Three indicator lamps on a keypad lock tell the user whether a code was accepted. Each needs a window that spreads the light of a small LED and cannot be pushed in or pulled out from the front.

Datum: the lamp's axis on the front of the housing wall, under the cover film.

- Housing wall 1.2 mm thick, with a hole of 4.3 mm that narrows at 45 degrees over its last 0.6 mm to 3.1 mm at the back.
- Cover film bonded over the wall, its top at 0.3 mm, with a 3 mm hole on the axis.
- LED on a board whose face is 1 mm behind the wall; nothing may stand out behind the wall.
- Fitted from the front before the film.
- Wiped with a damp cloth; no load but a fingertip.
- Quantity: 90,000 a year.

The film and the narrowing hole can hold the lens between them, so it needs no clip. Its body is 4.2 mm across and 1.1 mm thick, with a 0.5 mm chamfer at the back that sits in the cone. The film's 3 mm hole covers 0.6 mm of the body's rim all round and keeps it from coming out.

A tip of 2.8 mm fills the hole in the film and ends flush at 0.3 mm, so little dirt collects there. Opal polycarbonate spreads the point of light over the whole tip and stands up to fingertips and wiping. It is moulded with the gate on the body's rim, which the film hides.

CAD program (OpenSCAD, mm):

```openscad
// Lamp lens.

$fn = 96;

RECESS = 0.3;
LAMP_D = 3;
// trapped between a conical seat and the overlay
LENS_D = 4.2;
LENS_T = 1.1;
LENS_SEAT = 0.5;

eps = 0.01;

module lens_body(play = 0) {
    r = (LENS_D + play) / 2;
    t = LENS_T + play;
    seat = LENS_SEAT + play;

    rotate_extrude()
        polygon([
            [0, -t],
            [r - seat, -t],
            [r, seat - t],
            [r, 0],
            [0, 0]
        ]);
}

module lens() {
    union() {
        lens_body();
        translate([0, 0, -eps])
            cylinder(r = LAMP_D / 2 - 0.1, h = RECESS + eps);
    }
}

lens();
```
